Inside a robot joint this plate separates a greased strain wave gear from the motor and supports the rotor's front end. Take z = 0 at the fixed gear ring's end face, with z toward the motor. The housing has a 135 mm bore up to a shoulder at z = 7 mm, then an 88 mm bore. Sixteen M6 screws on a 120 mm circle clamp gear ring and plate to that shoulder, and pass 841 N m. The plate holds a 38 x 52 x 7 shaft seal from z = 1 and a 40 x 52 x 7 bearing from z = 10.2, with a wave spring 1.2 mm high under the bearing. The flexing gear cup, 101.4 mm across, ends at z = 0. Motor windings begin at z = 21. We need 1,200 a year.

Everything here is round and concentric, so the plate is turned from 6061-T6. Rim, spigot and bearing seat are cut in one chucking, which keeps the rotor true to the housing.

The rim, 134.96 mm across and 7 mm thick, alone centres the plate. The 87.84 mm spigot has 0.08 mm of radial play, so the two fits cannot fight. An O-ring groove in the spigot, 85 mm at its bottom, squeezes a 2 mm cord to 1.5 mm and keeps the grease in.

Seal and bearing share a 52 mm diameter, parted by a 1 mm lip. The bearing's bore is 8.2 mm deep, which leaves the spring its 1.2 mm. A 1 mm recess, 103.6 mm across, clears the flexing cup.

Sixteen 6.6 mm holes take the screws. At 60 mm radius, 841 N m comes to 876 N per screw, carried by friction between the clamped faces. The hub ends at z = 17.2, clear of the windings.

The part in CadQuery (millimetres):

```python
"""Shoulder front plate. Here z = 0 is the axis of the joint's branch; the gear ring's end face, the brief's z = 0, lies at z = -22.4. Both count z toward the motor."""

import cadquery as cq

CLEARANCE = {6: 6.6}
SLIP = 0.02  # off the radius of a pilot or a bonded seat
BEARING_WIDTH = 7  # rotor bearings, series 618
PRELOAD = (1.2, 1.8)  # wave spring under the front bearing: fitted and free height
PILOT_LENGTH = 6
CORD, GROOVE, GROOVE_DEPTH = 2, (1.5, 4.3), 1.5  # O-rings on the output flange's pilot and on the front plate's spigot
SPIGOT_PLAY = 0.08  # on the radius: the front plate is centred by its rim alone

spline = (135, 17, 101.6)  # circular spline: outside, width, pitch circle
spline_screws = (16, 6, 35, 120)  # count, thread, length, circle
thickness = 7  # of the front plate
seal = (52, 7)  # outside, width
journal = (40, 33, 52)  # rotor shaft: diameter, bore, bearing's outside
motor_bore = 87

gear_top = -22.4
bulkhead = gear_top + thickness
hub_r = motor_bore / 2 + 0.5
spring_seat = gear_top + seal[1] + 2
front_bearing = spring_seat + PRELOAD[0]

r, seat_r, seal_r, relief_r = spline[0] / 2 - SLIP, journal[2] / 2, seal[0] / 2, spline[2] / 2 + 1
top, lip_r = front_bearing + BEARING_WIDTH, min(seat_r - 2, seal_r - 1)
spigot_r, spigot = hub_r - SPIGOT_PLAY, bulkhead + PILOT_LENGTH

# (radius, z) points of the turned shape, with its chamfers
profile = [
    (relief_r, gear_top),
    (r - 0.3, gear_top), (r, gear_top + 0.3),
    (r, bulkhead - 0.6), (r - 0.6, bulkhead),
    (spigot_r, bulkhead),
    (spigot_r, spigot - 0.5), (spigot_r - 0.5, spigot),
    (seat_r + 3.5, spigot),
    (seat_r + 3.5, top - 0.5), (seat_r + 3, top),
    (seat_r + 0.4, top), (seat_r, top - 0.4),
    (seat_r, spring_seat),
    (lip_r, spring_seat),
    (lip_r, spring_seat - 1),
    (seal_r, spring_seat - 1),
    (seal_r, gear_top + 1.5), (seal_r + 0.5, gear_top + 1),
    (relief_r, gear_top + 1),
]
front = cq.Workplane("XZ").polyline(profile).close().revolve(360, (0, 0, 0), (0, 1, 0))

# Its O-ring keeps the gear's grease from the motor and the brake: bottom radius, and both flanks.
bottom, low, high = hub_r - GROOVE_DEPTH, bulkhead + GROOVE[0], bulkhead + GROOVE[1]
groove = (
    cq.Workplane("XY", origin=(0, 0, low))
    .circle(bottom + CORD)
    .circle(bottom)
    .extrude(high - low)
)

# circular spline screws
count, thread, _, circle = spline_screws
holes = (
    cq.Workplane("XY", origin=(0, 0, gear_top))
    .polarArray(circle / 2, 180 / count, 360, count)
    .circle(CLEARANCE[thread] / 2)
    .extrude(thickness + 0.5)
)

result = front.cut(groove).cut(holes)
```
